Design the link between elbow and first wrist joint of a 5 kg welding robot; we build 500 a year. Take the elbow's axis as z. The elbow's output is a 100 mm spigot, 11.5 mm long, that enters the link from above at z = −67. It has sixteen radial M4 threads 6.1 mm below that face and a hole for a 3 mm dowel at 45.5 mm radius. The elbow's housing reaches down round it to z = −69, with a 110 mm bore in which the link's top must turn freely.

The wrist joint's axis is parallel, at x = 386, z = −152. Its housing has a 65 mm bore facing back along x, with its end face at x = 322, 10.5 mm deep. Twenty radial M3 × 10 countersunk screws sit 4.8 mm from that face, with a 2.5 mm dowel at 28.5 mm radius. Both dowels lie towards +y, midway between screws. Two leads of 4 and 3 mm run through the link. The elbow can put 200 Nm into it. The upper arm, up to 116 mm thick round z = 0, swings past. Keep out splashes.

The link has to turn from a 100 mm vertical bore into a horizontal tube 85 mm lower, hollow all the way. That is a casting: A356 in sand, on one core that leaves through both open ends. At 500 a year a sand pattern is enough.

The skin runs through oval sections that fan round the bend, from 116 mm at the elbow down to a 61 mm tube. With 4 mm walls the tube's section modulus is 9,585 mm³, so 200 Nm gives 21 MPa. Its top lies at z = −121.5, clear of the upper arm.

At the elbow a neck is bored to 100 mm, with sixteen countersunk holes through its 4 mm wall. The wrist end is a turned spigot with a rebate for an O-ring at its tip. Its bore narrows to 39 mm, which leaves 1.7 mm of metal under the M3 holes' drill points. The threads stay blind, so water can't pass the O-ring through them.

The part in CadQuery (millimetres):

```python
"""Forearm."""

import math
import cadquery as cq

FOREARM = 386
FOREARM_STEP = 152
SUNK = 0.3  # a countersunk head lies this far under a round face
DRILL_POINT = 118
SPIGOT_PLAY = 0.01  # off the radius of a link's spigot: h6, in a neck that is fine-bored to H7
LEAD = 0.5
EDGE = 0.3

# Large port, at the elbow
NECK_Z = -67
NECK_LENGTH = 12.5
NECK_R = 54
NECK_BORE_R = 50
NECK_BORE_DEPTH = 12
MOUTH_R = 42
NECK_SCREW, NECK_CLEAR = 4, 4.5
NECK_SCREW_Z = -6.1
NECK_SCREWS = 16
NECK_DOWEL, NECK_DOWEL_R = 3, 45.5

# Forearm port, at the wrist
PORT_R = 38
PORT_REACH = 64
PORT_NECK_R = 35.5
SPIGOT_R = 32.5
SPIGOT_L = 10
SPIGOT_SCREW, SPIGOT_PITCH = 3, 0.5
SPIGOT_SCREW_L = 10
SPIGOT_SCREW_Z = -4.8
SPIGOT_SCREWS = 20
SPIGOT_DOWEL, SPIGOT_DOWEL_R = 2.5, 28.5

DOWEL_L, DOWEL_OUT = 8, 3
SEAL_DEPTH, SEAL_LENGTH = 1.25, 1.6  # O-ring in a rebate at the spigot's tip

FOREARM_R = 30.5
FOREARM_WALL = 4
FOREARM_HEEL = 1  # the core stands this much further off the bend's heel, where the sections lie slanted to the skin
FOREARM_BORE_R = 19.5


def straight(rows):
    """Round sections across the forearm's axis, from (x, r)."""
    return [((x, r - FOREARM_STEP), (x, -r - FOREARM_STEP), r) for x, r in rows]


FOREARM_ROWS = [
    ((58, -79.5), (-58, -79.5), 58),
    ((58.5, -88), (-57, -101), 57.5),
    ((61, -98), (-49, -133), 55.5),
    ((67, -107), (-27, -165), 51),
    ((77, -114), (12, -185), 44),
    ((93, -118.5), (60, -187), 37),
    ((116, -120.7), (106, -184), 32.3),
    ((150, -121.5), (150, -182.5), FOREARM_R),
    *straight([(170, FOREARM_R), (195, FOREARM_R), (230, FOREARM_R), (265, FOREARM_R),
               (290, 30.8), (307, 32.5), (316, 35), (322, PORT_R)]),
]

END_X = FOREARM - PORT_REACH
ELBOW_PORT = cq.Location((0, 0, NECK_Z))
WRIST_PORT = cq.Location((END_X, 0, -FOREARM_STEP), (0, 1, 0), -90)


def forearm_loft(rows, inset=0):
    """Lofted through oval sections that fan round the bend."""
    ovals = []
    for inner, outer, half in rows:
        a, b = cq.Vector(inner[0], 0, inner[1]), cq.Vector(outer[0], 0, outer[1])
        across = a - b
        plane = cq.Plane((a + b) * 0.5, across, across.cross(cq.Vector(0, 1, 0)))
        angles = [2 * math.pi * k / 32 for k in range(32)]
        rim = [((across.Length / 2 - inset) * math.cos(t), (half - inset) * math.sin(t)) for t in angles]
        oval = cq.Workplane(plane).spline([*rim, rim[0]], parameters=list(range(len(rim) + 1)), makeWire=True)
        ovals.append(oval.val())
    return cq.Workplane(obj=cq.Solid.makeLoft(ovals))


def forearm_room():
    """Cored hollow; it narrows at both ends to carry the neck and the spigot."""
    r = MOUTH_R + FOREARM_WALL
    mouth = ((r, -79.5), (-r, -79.5), r)
    tail = straight([(305, FOREARM_R - 1.5), (END_X - 4, FOREARM_BORE_R + FOREARM_WALL - 0.5)])
    heel = [(inner, (x, z + FOREARM_HEEL), half) for inner, (x, z), half in FOREARM_ROWS[2:7]]
    rows = [mouth, ((55, -89), (-53.5, -101), 54), *heel, *FOREARM_ROWS[7:-3], *tail]
    elbow = cq.Workplane("XY", origin=(0, 0, NECK_Z)).circle(MOUTH_R + 0.5).extrude(-NECK_LENGTH - 3)
    wrist = (
        cq.Workplane("YZ", origin=(END_X - 8, 0, -FOREARM_STEP))
        .circle(FOREARM_BORE_R)
        .extrude(8 + SPIGOT_L + 0.5)
    )
    return forearm_loft(rows, FOREARM_WALL).union(elbow).union(wrist)


def turned(profile):
    """A round piece from its half section (r, z)."""
    return cq.Workplane("XZ").polyline(profile).close().revolve(360, (0, 0, 0), (0, 1, 0))


def drilled(d, depth):
    """A blind hole along +Z, down to the drill's point."""
    tip = d / 2 / math.tan(math.radians(DRILL_POINT / 2))
    return turned([(0, -0.3), (d / 2, -0.3), (d / 2, depth), (0, depth + tip)])


def stepped(d, depth, core, core_depth):
    """A tapped or reamed hole: threads at their major diameter, over the core's drilling."""
    wide = cq.Workplane("XY", origin=(0, 0, -0.3)).circle(d / 2).extrude(depth + 0.3)
    return wide.union(drilled(core, core_depth))


def radial(cutter, r, z, count):
    """The cutter set round a port, pointing at its axis."""
    inward = cq.Location((r, 0, z), (0, 1, 0), -90)
    return [
        cutter.val().moved(cq.Location((0, 0, 0), (0, 0, 1), (180 + 360 * k) / count) * inward)
        for k in range(count)
    ]


def neck_holes():
    wall = NECK_R - NECK_BORE_R + 0.5
    mouth, r = NECK_SCREW + SUNK, NECK_CLEAR / 2
    screw = turned([(0, -0.3), (mouth + 0.3, -0.3), (r, mouth - r), (r, wall), (0, wall)])
    depth = DOWEL_L + 0.5
    dowel = stepped(NECK_DOWEL, depth, NECK_DOWEL - 0.2, depth + 1)
    down = cq.Location((0, NECK_DOWEL_R, -NECK_BORE_DEPTH), (1, 0, 0), 180)
    return [dowel.val().moved(down), *radial(screw, NECK_R, NECK_SCREW_Z, NECK_SCREWS)]


def spigot_holes():
    """Radial threads and the dowel's hole; all are blind, so that none passes the O-ring by."""
    grip = SPIGOT_SCREW_L - (PORT_NECK_R - SUNK - SPIGOT_R)
    depth = math.ceil(grip + 1.2)
    screw = stepped(SPIGOT_SCREW, depth, SPIGOT_SCREW - SPIGOT_PITCH, depth + 3 * SPIGOT_PITCH)
    dowel = drilled(SPIGOT_DOWEL + 0.1, DOWEL_OUT + 0.3)
    up = cq.Location((0, SPIGOT_DOWEL_R, -SPIGOT_L))
    return [dowel.val().moved(up), *radial(screw, SPIGOT_R, SPIGOT_SCREW_Z, SPIGOT_SCREWS)]


neck = (
    cq.Workplane("XY", origin=(0, 0, NECK_Z - NECK_LENGTH))
    .circle(NECK_R)
    .extrude(NECK_LENGTH)
    .faces(">Z")
    .workplane()
    .hole(2 * NECK_BORE_R, NECK_BORE_DEPTH)
    .faces(">Z")
    .edges()
    .chamfer(LEAD)
)

spigot = (
    cq.Workplane("YZ", origin=(END_X, 0, -FOREARM_STEP))
    .circle(SPIGOT_R - SPIGOT_PLAY)
    .extrude(SPIGOT_L - SEAL_LENGTH)
    .faces(">X")
    .edges()
    .chamfer(EDGE)
    .faces(">X")
    .workplane()
    .circle(SPIGOT_R - SEAL_DEPTH)
    .extrude(SEAL_LENGTH)
    .faces(">X")
    .edges()
    .chamfer(EDGE)
)

holes = [h.moved(ELBOW_PORT) for h in neck_holes()] + [h.moved(WRIST_PORT) for h in spigot_holes()]

result = (
    forearm_loft(FOREARM_ROWS)
    .union(neck)
    .union(spigot)
    .cut(forearm_room())
    .cut(cq.Workplane("XY").newObject(holes))
)
```
